A robot's thigh has two side plates, with two drive drums between them at the top. This part joins the plates below the drums and supports the drums' stays. Origin on the hip axis, mid-thigh: x across, y to the rear, z up.

- Plates: inner faces at x = ±44, with M6 holes at y = −19 and 8 for z = −126, and at y = 8 for z = −162.5 and −185.
- Stays: feet at z = −120, x = ±19 to ±31, with M6 threads from below at y = −27, −11 and 23.
- Either stay presses or pulls with up to 7.3 kN.
- A knee rod passes at x = −6.8 to 3.2, with its rear edge at y = −13.5, and swings forward from there.
- The front skin's bosses end at y = 2, at x = ±21, z = −151 and −174, for 2.9 mm screws.
- 100 a year.

The stays need a level seat, and the plates need a tie that doesn't rack. A shelf with a web under it gives both, so I mill a T from solid 6061-T6, 88 mm wide and 75 mm high, with shelf and web 12 mm thick.

A stay at x = 25 sends 7.3 × 69 / 88 = 5.7 kN into the nearer plate. Four M6 screws a side, clamped to about 12 kN each, hold 4 × 12 × 0.15 = 7.2 kN by friction. Bending is small: 109 N m on so deep a T gives under 10 MPa. That leaves room for a window in the web.

The shelf is notched from the front, from x = −11 to 8 and back to y = −9, which leaves over 4 mm beside and behind the rod, and 3.9 mm at the notch's round corner by x = −11. The web stands at y = 2 to 14. There it meets the skin's bosses, and it leaves room on both sides for the stay screws' heads under the shelf.

CAD program (CadQuery, mm):

```python
"""Thigh bridge."""

import cadquery as cq

PITCH = {6: 1}  # ISO metric coarse
CLEARANCE = {2.9: 3.4, 6: 6.6}  # ISO 273 medium
COUNTERBORE = {2.9: 7}
FORMING = 2.9  # thread-forming screws for plastics

THIGH_INSIDE = 44
BRIDGE_Y, BRIDGE_Z, SHELF_Y, SHELF_T, ROD_NOTCH = (2, 14), (-195, -120), (-36, 32), 12, (-11, 8, -9)  # a web under a shelf
STAY_X = (19, 31)
STAY_SCREWS = [(s * sum(STAY_X) / 2, y) for y in (-11, -27, 23) for s in (1, -1)]  # x, y
BRIDGE_SCREWS = [(-19, -126), (8, -126), (8, -162.5), (8, -185)]  # y, z
THIGH_SHELL_SCREWS = [(z, s * 21) for z in (-151, -174) for s in (1, -1)]  # z, x


def make_thigh_bridge():
    (low, top), (front, rear), (left, right, end), half = BRIDGE_Z, SHELF_Y, ROD_NOTCH, THIGH_INSIDE
    web_t = BRIDGE_Y[1] - BRIDGE_Y[0]

    web = cq.Workplane(origin=(-half, BRIDGE_Y[0], low)).box(2 * half, web_t, top - low, centered=False)
    window = (
        cq.Workplane(origin=(0, sum(BRIDGE_Y) / 2, (low + top - SHELF_T) / 2))
        .box(24, web_t, 36)
        .edges("|Y")
        .fillet(9)
    )

    shelf = cq.Workplane(origin=(-half, front, top - SHELF_T)).box(2 * half, rear - front, SHELF_T, centered=False)
    notch = (
        cq.Workplane(origin=(left, front, top - SHELF_T))
        .box(right - left, end - front, SHELF_T, centered=False)
        .edges("|Z and >Y")
        .fillet(5.5)
    )

    body = web.cut(window).union(shelf.cut(notch))

    # Threads for the bridge screws, blind with the drill's run-out
    m, depth = 6, 11
    side = cq.Workplane("YZ", origin=(half, 0, 0)).pushPoints(BRIDGE_SCREWS)
    threads = side.circle(m / 2).extrude(-depth)
    cores = side.circle((m - PITCH[m]) / 2).extrude(-depth - 3 * PITCH[m])
    taps = threads.union(cores)
    body = body.cut(taps).cut(taps.mirror("YZ"))

    # Clearance holes and counterbores
    body = (
        body.copyWorkplane(cq.Workplane("ZX", origin=(0, BRIDGE_Y[1], 0)))
        .pushPoints(THIGH_SHELL_SCREWS)
        .cboreHole(CLEARANCE[FORMING], COUNTERBORE[FORMING], 6)
    )
    return (
        body.copyWorkplane(cq.Workplane("XY", origin=(0, 0, top)))
        .pushPoints(STAY_SCREWS)
        .hole(CLEARANCE[6], SHELF_T)
    )


result = make_thigh_bridge()
```
